At the wrist of a desk arm a post passes through the forearm, and a spring behind the joint makes the friction that holds the tray. Design the piece that retains this spring. It must turn with the post, so that tilting the tray cannot loosen the screw.

Datum is the post's tip, measured outward. The post is 17.6 mm in diameter, with two flats 12 mm apart over its last 2.2 mm and an M3 thread in the tip. The spring is 24 × 20 mm; its outer end must be held at 2.2 mm against 24 N. All of this lies in a 25 mm recess whose rim is at 5.8 mm. Another link sweeps 0.5 mm past the rim, so nothing may stand above it, including the M3 × 8 cap screw (head 3 mm high) and its 7 × 0.5 mm washer. 5 needed per year.

Height decides this piece. A 2 mm floor, a 0.5 mm washer and a 3 mm screw head add up to 5.5 mm, which stays 0.3 mm below the rim. The head therefore sits in an 8 mm counterbore, 3.5 mm deep, flush with the cap's back.

A 24 mm flange bears on the spring at 2.2 mm and clears the recess by 0.5 mm all round. Inside the spring, a 17.6 mm core reaches down to the post's tip. Two jaws go 2 mm further, 12.2 mm apart, and grip the flats. They end 0.2 mm short of the post's shoulder, so the screw clamps the floor on the tip and the spring's length stays fixed.

With 24 N to hold, PLA is strong enough, and filament printing suits a handful a year. The flange lies on the bed with the jaws up; only the counterbore's floor needs support.

CAD program (build123d, mm):

```python
"""Wrist cap. Its flange bears on the spring, its two jaws take the post's flats, and the screw's head lies sunk in it. The post's tip lies at z = 0."""

from build123d import *

LINK_THICK = 14
RUN_PLAY = 0.4
KEY_PLAY = 0.2
LEAD_IN = 0.5
BORE = 18
WRIST_BEARING = 5.9
KEY_FLATS = 12
WRIST_KEY_LENGTH = 2
CAP_D = 24
CAP_FLOOR = 2
CAP_SUNK = 0.3  # the wrist's cap and screw lie inside the upper link, which so folds past the lower one
SPRING_FITTED = 3.5
THRUST_THICK = 1  # acetal
SCREW_HOLE = 3.4
SCREW_HEAD_HEIGHT = 3
PLAIN_D = 7
PLAIN_THICK = 0.5
JOURNAL = BORE - RUN_PLAY
WRIST_TIP = LINK_THICK - CAP_SUNK - SCREW_HEAD_HEIGHT - PLAIN_THICK - CAP_FLOOR
TOP = (Align.CENTER, Align.CENTER, Align.MAX)

back, flange = LINK_THICK - CAP_SUNK - WRIST_TIP, WRIST_BEARING + THRUST_THICK + SPRING_FITTED - WRIST_TIP
with BuildPart() as cap:
    with Locations((0, 0, back)):
        Cylinder(CAP_D / 2, back - flange, align=TOP)
        Cylinder(JOURNAL / 2, back + WRIST_KEY_LENGTH, align=TOP)
    chamfer(cap.edges().group_by(Axis.Z)[-1], LEAD_IN)
    Box(KEY_FLATS + KEY_PLAY, CAP_D, WRIST_KEY_LENGTH, align=TOP, mode=Mode.SUBTRACT)
    with Locations((0, 0, back)):
        CounterBoreHole(SCREW_HOLE / 2, PLAIN_D / 2 + LEAD_IN, back - CAP_FLOOR)

result = cap.part
```
